- Carries a motor's magnet rotor on its shaft; peak torque 0.96 N m at up to 3,500 rpm.
- Datum: front end, z = 0, against the front bearing's inner ring; rear positive.
- Shaft 17 mm, with a 2 mm wide key from z = 2 to 8 standing out to radius 9.3 mm.
- A spacer, 19.6 mm outside, clamps the hub at z = 9.
- Magnet rotor: bore 30 mm, z 6.5 to 14.5.
- The fixed housing has a 21.4 mm opening up to z = 3.8, then a flat floor facing the rotor.
- The fixed rear bearing seat, 26 mm outside, reaches forward to z = 10 inside the rotor.
- Stator bore 37 mm. Dry motor space.
- One per joint, 1,500 joints a year.

Between a narrow opening in front and a bearing seat reaching in from behind, the hub becomes a stepped bell. The front neck is 20.8 mm and passes the housing with 0.3 mm all round. A 4.6 mm web then spreads to the rotor, 0.6 mm off the housing's floor.

The rotor sits on a 29.96 mm seat against a 32 mm collar and is bonded. At peak torque the bond sees 64 N over 754 mm², under 0.1 MPa. Behind the web a 27 mm recess clears the bearing seat by 0.5 mm, leaving a rim 1.5 mm thick.

I turn seat and bore in one chucking from C45, so that the magnets run true. The keyway is broached right through, to radius 9.5 mm, 0.2 mm above the key. The clamped rear face is held to 0.03 mm, because the parts behind it stack on it. Blacking protects the steel.

CAD program (CadQuery, mm):

```python
"""Rotor hub."""

import cadquery as cq

Z_FRONT_BEARING = 27.5
Z_FLOOR = 35.3
Z_STACK = 38
Z_SPACER = 40.5
EDGE, LEAD_IN = 0.2, 0.3  # chamfers
BOND = 0.04
STACK_L = 8
ROTOR_BORE = 30
ROTOR_BEARING = (17, 23, 4)
OUTER_SHOULDER = 21.4
KEY_W = 2
KEYWAY_TO = 9.5
HUB_RECESS_D = 27
HUB_COLLAR_D = 32
Z_ROTOR_HUB = Z_FRONT_BEARING + ROTOR_BEARING[2]


def outline(base, *corners):
    """Half section of a round piece as (radius, height above base). A corner is (diameter, height) or (diameter, height, chamfer)."""
    raw, points = [cq.Vector(c[0] / 2, c[1] - base) for c in corners], []
    for k, corner in enumerate(corners):
        ends = [raw[k] + (raw[j % len(raw)] - raw[k]).normalized() * corner[2] for j in (k - 1, k + 1)] if len(corner) == 3 else [raw[k]]
        points += [(p.x, p.y) for p in ends]
    return points


ROTOR_HUB = outline(
    Z_ROTOR_HUB, (ROTOR_BEARING[0], Z_ROTOR_HUB, LEAD_IN), (OUTER_SHOULDER - 0.6, Z_ROTOR_HUB, 0.6), (OUTER_SHOULDER - 0.6, Z_FLOOR + 0.6), (HUB_COLLAR_D, Z_FLOOR + 0.6, LEAD_IN),
    (HUB_COLLAR_D, Z_STACK), (ROTOR_BORE - BOND, Z_STACK), (ROTOR_BORE - BOND, Z_STACK + STACK_L, LEAD_IN), (HUB_RECESS_D, Z_STACK + STACK_L, EDGE),
    (HUB_RECESS_D, Z_SPACER), (ROTOR_BEARING[0], Z_SPACER, LEAD_IN))

keyway = cq.Workplane("XY").box(KEYWAY_TO, KEY_W, Z_SPACER - Z_ROTOR_HUB, centered=(False, True, False))

hub = (
    cq.Workplane("XZ")
    .polyline(ROTOR_HUB)
    .close()
    .revolve(360, (0, 0, 0), (0, 1, 0))
    .cut(keyway)
)

result = hub
```
